- The job: roof and walls of a drone's X-shaped base, carrying motors, boards, camera and canopy.
- Datum: centre of the motor axes, ground z = 0, nose −y.
- Lower shell: meets at z = 3; its tongue, 0.9 mm thick, rises to z = 4.7, its outer face 1.2 mm inside the edge.
- Motors at (±74.25, ±77.25), seat z = 5.5: M3 on a 16 mm circle, base 25 mm, bell 31 mm from 3 mm up. Three 1.8 mm leads each, run to the centre.
- Boards: M3 on 30.5 and 20 mm squares, heads from below. A 15 mm battery strap passes at x = ±14.5.
- Canopy ears rest at z = 10; M2 screws at (±25.6, −29.4), (±26.2, 31.9) reach z = 7.6.
- Camera bracket: foot 22 × 8 mm at y = −28, z = 9.4; ST2.2 screws at x = ±3.2 reach z = 4.4.
- Loads per motor: 14 N up, 50 N knock.
- 3,000 a year.

A 50 N knock acts 68 mm from the front canopy screws, so the arm root sees 3.4 N·m. Depth resists that best. The arms rise to z = 10 with a 2.5 mm roof. At the seam this shell's walls are only 1.1 mm thick; the lower shell's tongue, bonded inside them, brings them to 2.1 mm, around a passage 4.6 mm wide for the leads.

PA6-GF30 is stiff for a moulded plastic, and a two-plate mould can form the passages because they are open below. Near the motors the shell is solid except for the lead mouth and the motor's holes. A ramp curved round each seat clears the bell.

The middle drops to a deck at z = 8.3, which gains height for the boards. Webs down to the seam surround the stack screws and strap slots, and a boss takes the bracket screws. Two wells bring the leads up.

The canopy screws need threads that survive repeated use, so each has a blind 3 mm hole for a heat-set insert, with a shoulder and a small sump for displaced plastic.

The model, in CadQuery:

```python
"""Upper shell."""

import math
import cadquery as cq

MOTOR_X, MOTOR_Y, ARM_ANGLE = 74.25, 77.25, 44.5
SHAFT_HOLE = 6.5
MOTOR_CIRCLE, M3_HOLE = 16, 3.2  # four M3 on the 16 mm circle of 22xx to 25xx outrunners
UNDERSIDE, SEAM, PAD_TOP, CREST = 0.5, 3, 5.5, 10
SKIN = 2.5
ARM_WALL = 2.1
SKIRT = 1.1
LAP = 1.8
LAP_END = -20
ROOF = CREST - SKIN
ARM_HALF = 4.4
PAD_TIP, PAD_SIDE, PAD_NECK = (19.3, 0, 6.6), (1.3, 13.9, 11.4), (-17.5, ARM_HALF, 48)
FRONT_ROOT, WAIST, REAR_ROOT = (-71, ARM_HALF, 11), (-82.8, ARM_HALF, 24), (-66, ARM_HALF, 12)
NOSE, TAIL = (-40, 20), (39.5, 30)  # under the canopy
ARM_TAPER, ARM_ROUND, PAD_ROUND = 7, 3.3, 0.6
CHANNEL_TAPER, CHANNEL_ROUND = 1, 2
RAMP_TOP, RAMP_FOOT, RAMP_ROUND = 17, 13.6, 2  # radii about the motor: flat under a 25 mm base, and clear of a 31 mm bell
MOUTH_TOP, MOUTH_END, MOUTH_WIDE, MOUTH_ROUND = -17, -10.7, 6.8, 1.5
PLAY, LEAD_IN, DRAFT = 0.25, 0.3, 1  # PLAY: along the seat of the bracket's foot, half of it at each end
EASE = 0.4  # chamfer on the edges that leads and strap bend over
STACK_SQUARES, PILLAR = (30.5, 20), 8.4  # flight stacks on M3 screws; the dome takes 36 mm boards up to 13 above the deck
HEAD_HOLE, HEAD_DEEP = 6.2, 3.1  # sinks ISO 7380 and ISO 4762 M3 heads below the battery's seat
DECK, DECK_SKIN, DECK_LONG, DECK_WIDE = 8.3, 1.8, 38, 50
WELL_Y, WELL_LONG, WELL_WIDE, WELL_ROUND = 17, 12, 10, 1.2  # the motor leads come up through two wells
TIE_X, TIE_Y, TIE_LONG, TIE_WIDE = 5.5, 30, 5, 2.5  # a 2.5 mm cable tie holds the battery leads down on the tail
STRAP_X, STRAP_LONG, STRAP_WIDE, STRAP_WALL = 14.5, 16.5, 2.5, 1.6  # a 15 mm battery strap, which lies over the deck
EAR_SCREWS = [(side * x, y) for x, y in ((25.6, -29.4), (26.2, 31.9)) for side in (1, -1)]
CRADLE_WIDE = 19
SHEET = 1.5
FOOT_Y, FOOT_LONG, FOOT_SUNK, FOOT_SCREW_X = -28, 8, 0.6, 3.2
FOOT_Z = CREST - FOOT_SUNK
M2_HOLE = 2.2
INSERT_HOLE, INSERT_LONG, SUMP, SUMP_FLOOR, INSERT_BOSS = 3, 2.5, 0.4, 0.6, 6
TAPPER_PILOT = 1.8
TAPPER_BOSS = 5.4


def arm_place(side, end):
    """At a motor's axis, with x outward along the arm. side and end are the signs of its x and y."""
    heading = math.atan2(end * math.sin(math.radians(ARM_ANGLE)), side * math.cos(math.radians(ARM_ANGLE)))
    return cq.Location((side * MOTOR_X, end * MOTOR_Y, 0), (0, 0, 1), math.degrees(heading))


CORNERS = [(side, end) for end in (-1, 1) for side in (1, -1)]
ARMS = [arm_place(*corner) for corner in CORNERS]
MOTORS = [(side * MOTOR_X, end * MOTOR_Y) for side, end in CORNERS]
STACK_HOLES = [(side * square / 2, end * square / 2) for square in STACK_SQUARES for side, end in CORNERS]
FOOT_SCREWS = [(side * FOOT_SCREW_X, FOOT_Y) for side in (1, -1)]
WELLS = [(0, WELL_Y), (0, -WELL_Y)]
TIES = [(TIE_X, TIE_Y), (-TIE_X, TIE_Y)]
STRAPS = [(STRAP_X, 0), (-STRAP_X, 0)]
BOSS_FOOT = CREST - INSERT_LONG - SUMP - SUMP_FLOOR


def at_arms(body):
    """Four copies of a body, one on each arm."""
    return cq.Workplane(obj=cq.Compound.makeCompound([body.val().moved(arm) for arm in ARMS]))


def rounded(corners, grow=0.0):
    """A closed outline, counterclockwise round corners of (x, y, radius), grown by so much all round."""
    up = cq.Vector(0, 0, 1)
    arcs = []
    for before, corner, after in zip(corners[-1:] + corners[:-1], corners, corners[1:] + corners[:1]):
        here = cq.Vector(corner[0], corner[1], 0)
        a = (here - cq.Vector(before[0], before[1], 0)).normalized()
        b = (cq.Vector(after[0], after[1], 0) - here).normalized()
        turn = a.x * b.y - a.y * b.x  # positive where the outline is convex
        centre = here + (b - a) * (corner[2] / abs(turn))
        radius = math.copysign(corner[2], turn) + grow
        middle = centre + (a - b).normalized() * abs(radius)
        arcs.append((centre + a.cross(up) * radius, middle, centre + b.cross(up) * radius))
    path = cq.Workplane().moveTo(arcs[-1][2].x, arcs[-1][2].y)
    for start, middle, end in arcs:
        path = path.lineTo(start.x, start.y).threePointArc((middle.x, middle.y), (end.x, end.y))
    return path.close()


def plan(grow=0.0):
    """The X of the base, grown by so much all round."""
    corners = []
    for end, first, last in ((-1, FRONT_ROOT, WAIST), (1, WAIST, REAR_ROOT)):
        outward = [(u, -v, r) for u, v, r in (first, PAD_NECK, PAD_SIDE, PAD_TIP)]
        for u, v, r in (*outward, PAD_SIDE, PAD_NECK, last):
            x, y, _ = (arm_place(1, end) * cq.Location((u, v, 0))).toTuple()[0]
            corners.append((x, y, r))
    corners = [(0, *NOSE), *corners, (0, *TAIL), *((-x, y, r) for x, y, r in reversed(corners))]
    return rounded(corners, grow)


def raised(outline, high, taper, foot=SEAM):
    """An outline, given as a function of its growth, raised from foot with draft."""
    wires = [
        outline(-rise * math.tan(math.radians(taper))).translate((0, 0, foot + rise)).val()
        for rise in (0, high)
    ]
    return cq.Workplane(obj=cq.Solid.makeLoft(wires, True))


def cross(grow, top, taper, radius):
    """The plan raised from the seam, with draft and a rounded top edge."""
    form = raised(lambda more: plan(grow + more), top - SEAM, taper)
    return form.faces(">Z").edges().fillet(radius)


def block(wide, long, high, taper, foot, y=0):
    """A rectangle raised from foot with draft."""
    return raised(lambda grow: cq.Workplane().center(0, y).rect(wide + 2 * grow, long + 2 * grow), high, taper, foot)


def mouth(start):
    """A wire mouth on its arm, from start to its round end in the pad."""
    half = MOUTH_WIDE / 2
    corners = [(u, v, MOUTH_ROUND) for u, v in ((start, -half), (MOUTH_END, -half), (MOUTH_END, half), (start, half))]
    return raised(lambda grow: rounded(corners, grow), CREST, DRAFT)


def on_step_rim(edge):
    """Whether an edge lies where the step down to a pad meets the outside of the arm."""
    for p in (edge.startPoint(), edge.endPoint()):
        if p.z < PAD_TOP - 0.01 or math.hypot(abs(p.x) - MOTOR_X, abs(p.y) - MOTOR_Y) > RAMP_TOP + 0.5:
            return False
    # the circles at both ends of the ramp's round are smooth
    return edge.geomType() != "CIRCLE" or abs(edge.radius() - RAMP_FOOT) > RAMP_ROUND


def base_skin():
    """The upper shell before it is hollowed: rounded arms that step down to the pads, the stack's deck and the bracket's seat."""
    blank = cross(0, CREST, ARM_TAPER, ARM_ROUND)
    above = 2 * CREST - PAD_TOP
    ramp = cq.Solid.makeCone(RAMP_FOOT, 2 * RAMP_TOP - RAMP_FOOT, above - PAD_TOP, cq.Vector(0, 0, PAD_TOP))
    step = (
        cq.Workplane(obj=ramp)
        .edges("<Z")
        .fillet(RAMP_ROUND)
        .union(
            cq.Workplane(origin=(0, 0, PAD_TOP))
            .box(PAD_TIP[0], 4 * PAD_SIDE[1], above, centered=(False, True, False))
        )
    )
    return (
        blank.cut(at_arms(step))
        .edges()
        .filter(on_step_rim)
        .fillet(PAD_ROUND)
        .cut(block(DECK_WIDE, DECK_LONG, CREST - DECK + 1, -45, DECK))
        .cut(block(CRADLE_WIDE + 2 * SHEET, FOOT_LONG + PLAY, 2 * FOOT_SUNK, -30, FOOT_Z, FOOT_Y))
    )


def webs():
    """What stands between roof and floor and is bonded to it: walls round stack screws and strap, and the bracket's boss"""
    large, small = (square / 2 for square in STACK_SQUARES)

    def pillar(grow):
        """Round two stack screws; its end turns the leads toward the wells."""
        r = PILLAR / 2 + grow
        d = r * math.sqrt(0.5)
        return (
            cq.Workplane()
            .moveTo(small + d, small - d)
            .threePointArc((small - d, small - d), (small - d, small + d))
            .lineTo(large - d, large + d)
            .threePointArc(
                (large - r * math.sin(math.pi / 8), large + r * math.cos(math.pi / 8)),
                (large, large + r),
            )
            .lineTo(large + r + 2 * d, large + r)
            .close()
        )

    def strap_wall(grow):
        x = STRAP_X - STRAP_WIDE / 2 - STRAP_WALL
        return cq.Workplane().center(x + PILLAR, 0).rect(2 * PILLAR + 2 * grow, 2 * large + 2 * grow)

    def boss(grow):
        wide = TAPPER_BOSS + 2 * grow
        return cq.Workplane().center(0, FOOT_Y).slot2D(2 * FOOT_SCREW_X + wide, wide)

    high = CREST - SEAM
    return (
        raised(pillar, high, -DRAFT)
        .mirror("XZ", union=True)
        .union(raised(strap_wall, high, -DRAFT))
        .mirror("YZ", union=True)
        .union(raised(boss, high, -DRAFT))
    )


def base_room():
    """The hollow in the upper shell: a wire passage in each arm, with solid shoulders beside its mouth, and the rebate for the tongue."""
    blank = cross(-ARM_WALL, ROOF, CHANNEL_TAPER, CHANNEL_ROUND)
    beyond = cq.Workplane(origin=(LAP_END, 0, SEAM)).box(
        PAD_TIP[0] - LAP_END, 2 * PAD_SIDE[1], CREST, centered=(False, True, False)
    )
    shoulders = beyond.cut(mouth(2 * LAP_END))
    rebate = plan(-SKIRT).extrude(LAP).translate((0, 0, SEAM)).cut(at_arms(beyond))
    bosses = [
        cq.Solid.makeCone(INSERT_BOSS / 2, INSERT_BOSS, INSERT_BOSS / 4, cq.Vector(x, y, BOSS_FOOT))
        for x, y in EAR_SCREWS
    ]
    return (
        blank.cut(at_arms(shoulders))
        .union(at_arms(mouth(MOUTH_TOP)))
        .union(rebate)
        .cut(block(DECK_WIDE, DECK_LONG + DECK_SKIN / 2, SKIN, -45, DECK - DECK_SKIN))
        .cut(webs())
        .cut(cq.Workplane(obj=cq.Compound.makeCompound(bosses)))
    )


def around(edge, spots, wide, long):
    """Whether an edge belongs to one of the openings of this size at these spots."""
    c = edge.Center()
    return any(abs(c.x - x) < wide / 2 + 0.1 and abs(c.y - y) < long / 2 + 0.1 for x, y in spots)


# In the roof: the wells for the motor leads, and the slots for the battery leads' tie
wells = (
    cq.Workplane()
    .pushPoints(WELLS)
    .rect(WELL_WIDE, WELL_LONG)
    .extrude(2 * CREST)
    .edges("|Z")
    .fillet(WELL_ROUND)
)
ties = cq.Workplane().pushPoints(TIES).slot2D(TIE_LONG, TIE_WIDE, 90).extrude(2 * CREST)

# Through both shells, so that the battery hangs on the whole base and not on its seam
slots = cq.Workplane().pushPoints(STRAPS).slot2D(STRAP_LONG, STRAP_WIDE, 90).extrude(CREST)

# The motor seats and the stack holes, which go through both shells
reach = MOTOR_CIRCLE / 2
motor_screws = [(x + dx, y + dy) for x, y in MOTORS for dx, dy in ((reach, 0), (0, reach), (-reach, 0), (0, -reach))]
shafts = cq.Workplane().pushPoints(MOTORS).circle(SHAFT_HOLE / 2).extrude(CREST)
screws = cq.Workplane().pushPoints(motor_screws + STACK_HOLES).circle(M3_HOLE / 2).extrude(CREST)
heads = cq.Workplane(origin=(0, 0, UNDERSIDE)).pushPoints(STACK_HOLES).circle(HEAD_HOLE / 2).extrude(HEAD_DEEP)

shell = (
    base_skin()
    .cut(base_room())
    .cut(wells)
    .cut(ties)
    .edges("not |Z")
    .filter(lambda e: around(e, WELLS, WELL_WIDE, WELL_LONG) or around(e, TIES, TIE_WIDE, TIE_LONG))
    .chamfer(EASE)
    .cut(slots)
    .edges()
    .filter(lambda e: abs(e.Center().z - DECK) < 0.01 and around(e, STRAPS, STRAP_WIDE, STRAP_LONG))
    .chamfer(EASE)
    .cut(shafts)
    .cut(screws)
    .cut(heads)
)
shell = (
    shell.copyWorkplane(cq.Workplane(origin=(0, 0, CREST)))
    .pushPoints(EAR_SCREWS)
    .cboreHole(M2_HOLE, INSERT_HOLE, INSERT_LONG, INSERT_LONG + SUMP)
)
shell = (
    shell.copyWorkplane(cq.Workplane(origin=(0, 0, FOOT_Z)))
    .pushPoints(FOOT_SCREWS)
    .cskHole(TAPPER_PILOT, TAPPER_PILOT + 2 * LEAD_IN, 90, FOOT_Z)
)

result = shell
```
